This part ties a carriage to its toothed drive belt. It backs the belt's smooth side while a separate toothed jaw presses from the other side.

Take the belt's back, at the middle of its 10 mm width, as datum. The carriage's flat underside is 12 mm above. Two M4 screws come down through it, 8 mm to either side along the belt and 4.6 mm behind the belt's back, and reach 7 mm below the underside. The jaw is 22 mm long and has four M3 threads, at 3.5 mm to either side along the belt and 8 mm above and below its middle. Their screws enter from behind your part, with heads 3 mm high.

A carriage wall stands 13.6 mm behind the belt's back, and a fixed plate lies 12 mm below its middle. The belt pulls with up to 125 N either way. Four axes use it: 1,200 a year.

The belt needs a flat, stiff backing and the carriage a square seat, so a plain block milled from 6061 bar does both.

It is 24 mm long, 1 mm beyond the jaw at each end. The thickness of 10.1 mm leaves the M3 heads 0.5 mm from the carriage wall. The height of 23 mm fills the space up to the carriage and keeps 1 mm above the fixed plate.

Four 3.4 mm holes pass above and below the belt with 1.3 mm to spare, so the screws clamp it without piercing it. The two M4 threads in the top are 8.5 mm deep, for 7 mm of screw. They lie outside the upper M3 holes, with 0.8 mm of metal between.

The pull acts 12 mm below the seat: 125 x 12 / 16 = 94 N extra on one M4 screw, which is little.

The part in CadQuery (millimetres):

```python
"""Belt anvil. x runs along the belt from the block's middle, and z up from the fixed plate; the belt's back lies at y = 10.4, and the middle of its width at z = 12."""

import math
import cadquery as cq

PITCH = {3: 0.5, 4: 0.7, 5: 0.8, 6: 1, 8: 1.25, 10: 1.5, 12: 1.75}
CLEAR = {3: 3.4, 4: 4.5, 5: 5.5, 6: 6.6, 8: 9}
BELT_Z = 12
BELT_BACK = 1.2
PULLEY_R = 9.2
CHANNEL_Z = 24
ANVIL_L, ANVIL_Y, ANVIL_SCREWS = 24, (PULLEY_R + BELT_BACK, 20.5), [(-8, 15), (8, 15)]
JAW_SCREWS = [(x, z) for x in (-3.5, 3.5) for z in (-8, 8)]


def point_of(d):
    """The length of a 140 degree drill's point."""
    return d / 2 * math.tan(math.radians(20))


def tapped(m, depth, pitch=None):
    """A blind thread of that depth, drilled three pitches deeper."""
    pitch = pitch or PITCH[m]
    core, deep = round(m - pitch, 1), depth + 3 * pitch
    return (
        cq.Workplane("XZ")
        .polyline([(0, 0), (m / 2, 0), (m / 2, -depth), (core / 2, -depth), (core / 2, -deep), (0, -deep - point_of(core))])
        .close()
        .revolve(360, (0, 0), (0, 1))
    )


part = (
    cq.Workplane("XY", origin=(0, ANVIL_Y[0], 1))
    .box(ANVIL_L, ANVIL_Y[1] - ANVIL_Y[0], CHANNEL_Z - 1, centered=(True, False, False))
    .copyWorkplane(cq.Workplane("XZ", origin=(0, ANVIL_Y[0], BELT_Z)))
    .pushPoints(JAW_SCREWS)
    .hole(CLEAR[3])
)
for x, y in ANVIL_SCREWS:
    part = part.cut(tapped(4, 8.5).translate((x, y, CHANNEL_Z)))

result = part
```
